- Closes a 25 mm air cylinder, carries its front bearing and locates the unit in a plate. Datum: joint face z0, x toward the top.
- Barrel: 55 mm square with 7.5 mm corners. Its 32 mm collar enters 12.35 mm and has an air groove at z5.9 between two O-rings.
- Barrel ducts at x23, y±12.5, each with a 3 x 1 mm O-ring. The +y duct must feed the air groove; the other ends here.
- Four M5 x 25 screws on a 38 mm square.
- Bearing 32 x 7 mm, z12.5 to z19.5, pushed forwards with up to 1.15 kN. Its 20 mm sleeve ends at z40. A DIN 471 circlip 20 x 1.2 on the sleeve lies in front of the bearing, from z19.5, and sweeps 27 mm as it turns.
- Plug for any cross drilling: M5, with an 8.2 x 1.8 mm head on an 8.5 x 0.6 mm sealing washer. It stays below the surface.
- Snap-in wiper 16 x 22 x 3.6 mm for a 16 mm rod.
- Customer's locating bore: 30 mm.
- On top, an 18 mm channel from x17.5 for a clip-in filler with catches at mid-length.
- 8 bar; 1,500 a year.

The outline and its top channel suit an extruded 6063 bar; the 30 mm nose is turned from the same piece.

One 32 mm bore takes the barrel's collar and the bearing, so the two line up. It ends at a shoulder at z19.5, which takes the 1.15 kN. The bore goes on at 28 mm for 1.6 mm, which clears the circlip, and at 20.6 mm round the sleeve, then a closed 22 mm groove holds the wiper behind a 1.4 mm lip.

Air crosses from the duct through a hole drilled from the underside and plugged there. It is drilled before the bore is opened, because it runs through the bore's space. A ramped relief round the hole lets the collar's O-rings pass uncut.

The channel floor leaves 1.5 mm over the bore, and 1.1 mm at the reliefs. That is thin for a wall under pressure and needs a leak test.

The screw heads sit 8 mm deep, which gives the M5 x 25 screws 10 mm in the barrel. Shallow undercuts beside the channel floor hold the filler's catches.

The part in FreeCAD (millimetres):

```python
"""Front cover."""

import math
import FreeCAD as App
import Part
from FreeCAD import Vector

EDGE, LEAD_IN = 0.3, 0.5
SEAL_RAMP = 20
COVER_RELIEF = 0.4
RING_L, REAR_L, FRONT_L, FLANGE_L, BARREL_L, COVER_L, NOSE_L = 12, 16.5, 15.5, 12, 67, 23, 25.5
FRONT_AT = RING_L + REAR_L
FLANGE_AT = FRONT_AT + FRONT_L
BARREL_AT = FLANGE_AT + FLANGE_L
COVER_AT = BARREL_AT + BARREL_L
BEARING_D = 32
BEARING_W = 7
BEARING_RELIEF_D, SHAFT_WAY_D = 28, 20.6
SLEEVE_BEARING_AT = 135.5
SPOT_D = 9
PORT_THREAD_L = 5.5
DUCT_X, DUCT_Y, DUCT_D, DUCT_SEAL_D, DUCT_SEAL_L = 23, 12.5, 3, 5, 0.78
FRONT_FEED_AT = 128.9
FEED_L = 50
FEED_SINK = 2.5
BARREL_W = 55
BARREL_CORNER = 7.5
NOSE_D = 30
CHANNEL_W = 18
TEE_MOUTH = 6.2
COVER_GROOVE = 1
CORNER_SCREW_PITCH = 38
COVER_SCREW_SEAT = 15
WIPER_D, WIPER_L, WIPER_LIP_D, WIPER_LIP_L = 22, 3.6, 19.6, 1.4  # a closed groove for a snap-in wiper
INSERT_FLOOR = 17.5
CATCH_Z = COVER_L / 2
CATCH_L = 5
CATCH_H = 1.5
SLEEVE_END = 163
THREADS = {3: (2.5, 0.5), 4: (3.3, 0.7), 5: (4.2, 0.8), 10: (9, 1)}
CLEAR = {3: (3.4, 6.5), 4: (4.3, 7.5), 5: (5.5, 9.5)}


def ramp(depth, angle=SEAL_RAMP):
    return depth / math.tan(math.radians(angle))


def relief(bore, depth, z, floor):
    """A shallow groove round a bore, with ramps: a cross hole ends in it, and a seal passes the hole untouched."""
    half, foot = floor / 2, floor / 2 + ramp(depth)
    return [(bore, z - foot), (bore + 2 * depth, z - half), (bore + 2 * depth, z + half), (bore, z + foot)]


CORNER_SCREWS = [(i * CORNER_SCREW_PITCH / 2, j * CORNER_SCREW_PITCH / 2) for i, j in ((1, 1), (-1, 1), (-1, -1), (1, -1))]
SHORT_DUCT, LONG_DUCT = (DUCT_X, -DUCT_Y), (DUCT_X, DUCT_Y)
COVER_OUTSIDE = [(2 * INSERT_FLOOR - 1, 0), (2 * INSERT_FLOOR - 1, COVER_L), (NOSE_D, COVER_L), (NOSE_D, COVER_L + NOSE_L, LEAD_IN)]
COVER_SEAT, WIPER_Z = SLEEVE_BEARING_AT + BEARING_W - COVER_AT, COVER_L + NOSE_L - WIPER_LIP_L - WIPER_L
COVER_AIR_WAY = relief(BEARING_D, COVER_RELIEF, FRONT_FEED_AT - COVER_AT, 4.2)
SLEEVE_WAY_END = SLEEVE_END + 1.5 - COVER_AT
COVER_INSIDE = [(BEARING_D + 2 * COVER_RELIEF, 0), (BEARING_D, ramp(COVER_RELIEF)), *COVER_AIR_WAY, (BEARING_D, COVER_SEAT), (BEARING_RELIEF_D, COVER_SEAT),
                (BEARING_RELIEF_D, COVER_SEAT + 1.6), (SHAFT_WAY_D, COVER_SEAT + 1.6), (SHAFT_WAY_D, SLEEVE_WAY_END), (WIPER_LIP_D, SLEEVE_WAY_END),
                (WIPER_LIP_D, COVER_L + NOSE_L, EDGE)]


def half_section(outside, inside):
    """The face that is revolved into a turned piece; a third number at a point is its chamfer."""
    points = outside + inside[::-1]
    corners = [Vector(d / 2, 0, z) for d, z, *_ in points]
    outline = []
    for i, corner in enumerate(corners):
        if len(points[i]) == 3:
            for neighbour in (corners[i - 1], corners[(i + 1) % len(corners)]):
                outline.append(corner + (neighbour - corner).normalize() * points[i][2])
        else:
            outline.append(corner)
    return Part.Face(Part.makePolygon(outline + outline[:1]))


def turned(outside, inside):
    return half_section(outside, inside).revolve(Vector(0, 0, 0), Vector(0, 0, 1), 360)


def drilled(d, depth):
    """A blind hole down from the origin, with the point of a 140 degree drill."""
    tip = d / 2 * math.tan(math.radians(20))
    return turned([(d, -depth), (d, 0)], [(0, -depth - tip), (0, 0)])


def tapped(d, thread_l, depth):
    """A tapped blind hole down from the origin."""
    core = THREADS[d][0]
    tip = core / 2 * math.tan(math.radians(20))
    return turned([(core, -depth), (core, -thread_l), (d, -thread_l), (d, 0)], [(0, -depth - tip), (0, 0)])


def countersink(d):
    """Breaks the rim of a hole down from the origin."""
    return Part.makeCone(d / 2 - EDGE, d / 2 + EDGE, 2 * EDGE, Vector(0, 0, -2 * EDGE))


def feed_hole():
    """A cross drilling down from the origin, with the seat and thread for its plug."""
    return [Part.makeCylinder(SPOT_D / 2, FEED_SINK, Vector(0, 0, -FEED_SINK)), tapped(5, FEED_SINK + PORT_THREAD_L, FEED_L)]


def body_outline(top, side):
    """The square section with cut corners: top is the path across the top (+X), side the path across the other three sides."""
    half, flat = BARREL_W / 2, BARREL_W / 2 - BARREL_CORNER
    points = []
    for k, path in enumerate((top, side, side, side)):
        path = [(x, -y) for x, y in path] + path[::-1]
        turn = App.Rotation(Vector(0, 0, 1), 90 * k)
        points += [turn.multVec(Vector(x, y, 0)) for x, y in [(half, -flat), *path, (half, flat)]]
    return [Vector(round(p.x, 3), round(p.y, 3), 0) for p in points]


TOP = BARREL_W / 2
COVER_OUTLINE = body_outline([(TOP, CHANNEL_W / 2), (INSERT_FLOOR, CHANNEL_W / 2)], [(TOP, TEE_MOUTH / 2), (TOP - COVER_GROOVE, TEE_MOUTH / 2)])
CATCH_CUTTER_D, CATCH_GROOVE = 10, 0.6

part = Part.Face(Part.makePolygon(COVER_OUTLINE + COVER_OUTLINE[:1])).extrude(Vector(0, 0, COVER_L))
part = part.makeChamfer(EDGE, [e for e in part.Edges if e.BoundBox.ZLength < 0.01])
part = part.cut(Part.makeCylinder(BEARING_D / 2 + 0.7, COVER_L + 2, Vector(0, 0, -1)))
part = part.fuse(turned(COVER_OUTSIDE, COVER_INSIDE)).removeSplitter()

cuts = [Part.makeCylinder(WIPER_D / 2, WIPER_L, Vector(0, 0, WIPER_Z))]
for x, y in CORNER_SCREWS:
    cuts.append(Part.makeCylinder(CLEAR[5][0] / 2, COVER_L + 2, Vector(x, y, -1)))
    cuts.append(Part.makeCylinder(CLEAR[5][1] / 2, COVER_L - COVER_SCREW_SEAT, Vector(x, y, COVER_SCREW_SEAT)))
    cuts.append(countersink(CLEAR[5][1]).translated(Vector(x, y, COVER_L)))
for x, y in (SHORT_DUCT, LONG_DUCT):
    cuts.append(Part.makeCylinder(DUCT_SEAL_D / 2, DUCT_SEAL_L, Vector(x, y, 0)))
duct = drilled(DUCT_D, FRONT_FEED_AT - COVER_AT + 1)
cuts.append(duct.rotated(Vector(0, 0, 0), Vector(1, 0, 0), 180).translated(Vector(*LONG_DUCT, 0)))
for feed in feed_hole() + [countersink(SPOT_D)]:
    cuts.append(feed.rotated(Vector(0, 0, 0), Vector(0, 1, 0), -90).translated(Vector(-TOP, DUCT_Y, FRONT_FEED_AT - COVER_AT)))

# undercuts for the insert's catches
catch_w, catch_l = CHANNEL_W + 2 * CATCH_GROOVE, CATCH_L + CATCH_CUTTER_D - 2
catch = Part.makeBox(CATCH_H, catch_w, catch_l, Vector(INSERT_FLOOR, -catch_w / 2, CATCH_Z - catch_l / 2))
cuts.append(catch.makeFillet(CATCH_CUTTER_D / 2, [e for e in catch.Edges if e.BoundBox.XLength > CATCH_H / 2]))

for tool in cuts:
    part = part.cut(tool)

result = part.removeSplitter()
Part.show(result)
```
